A small worm drive in each finger needs its front end closed, and its end play set at assembly. All depths are from the box's front face. The box has an M12 x 0.5 thread, 6 mm deep. The steel worm's front journal is 3.97 mm and ends flush with the face; a 2 mm key must still reach the socket in its end. A thrust ball bearing, 9 mm outside and 4 mm high, lies between 3.5 and 7.5 mm deep and needs centring. As the finger slips under a knock, the worm pushes forward with 450 N and sideways on this journal with about 210 N. The finger swings just in front, so nothing may stand proud. There is grease inside. Five an arm make 300 a year.

One turned piece can be plug, bearing seat and journal bush at once if it is made of phosphor bronze, which runs well on the steel worm. Seat, bore and thread are cut in one chucking, so they share an axis.

It is 5 mm long and ends flush with the box. A 9 mm recess, 1.54 mm deep, centres the thrust bearing and takes its push on the floor. The 450 N spreads over some 90 mm² of thread, about 5 MPa.

Beyond the recess, 2.9 mm of 4 mm bore, between the chamfers, carries the journal; 210 N on it is about 18 MPa. The bore goes right through, so the key reaches the worm.

The fine 0.5 mm pitch sets the end play closely: 0.04 mm is about a twelfth of a turn. With that play left nothing clamps the thread, so a weak thread locker, put on free of grease, keeps the cap from turning and still lets it be set again. Two 1.5 mm blind holes, 7.8 mm apart, take a pin spanner, because a hexagon would stand out in front.

The model, in CadQuery:

```python
"""Bearing cap. The worm's front journal runs in it. A pin spanner screws it in against the thrust bearing, and so sets the end play.
z runs forward along the worm's axis from the worm's middle; the box's front face is at z = 12.5."""

import cadquery as cq

WORM_HALF = 5
WORM_END = 12.5
WORM_PLAY = 0.04
THRUST = (4, 9, 4)
THRUST_SEAT = 1.5
CAP_THREAD = 12
CAP_PIN_R = 3.9
BOX_FRONT = WORM_END


def turned(profile):
    """Revolves corners (diameter, z) about z."""
    return cq.Workplane("XZ").polyline([(d / 2, z) for d, z in profile]).close().revolve(360, (0, 0), (0, 1))


THRUST_END = WORM_HALF + THRUST[2]
CAP_REAR = THRUST_END - THRUST_SEAT
CAP_FLOOR = THRUST_END + WORM_PLAY
BEARING_CAP_OUTSIDE = [(CAP_THREAD - 0.8, CAP_REAR), (CAP_THREAD, CAP_REAR + 0.4), (CAP_THREAD, BOX_FRONT)]
BEARING_CAP_INSIDE = [(THRUST[1] + 0.6, CAP_REAR), (THRUST[1], CAP_REAR + 0.3), (THRUST[1], CAP_FLOOR), (THRUST[0] + 0.6, CAP_FLOOR), (THRUST[0], CAP_FLOOR + 0.3), (THRUST[0], BOX_FRONT)]
BEARING_CAP_HOLES = [(CAP_PIN_R, 0), (-CAP_PIN_R, 0)]

cap = (
    turned([*BEARING_CAP_OUTSIDE, *BEARING_CAP_INSIDE[::-1]])
    .faces(">Z")
    .workplane(origin=(0, 0, BOX_FRONT))
    .pushPoints(BEARING_CAP_HOLES)
    .hole(1.5, 1.8)
)

result = cap
```
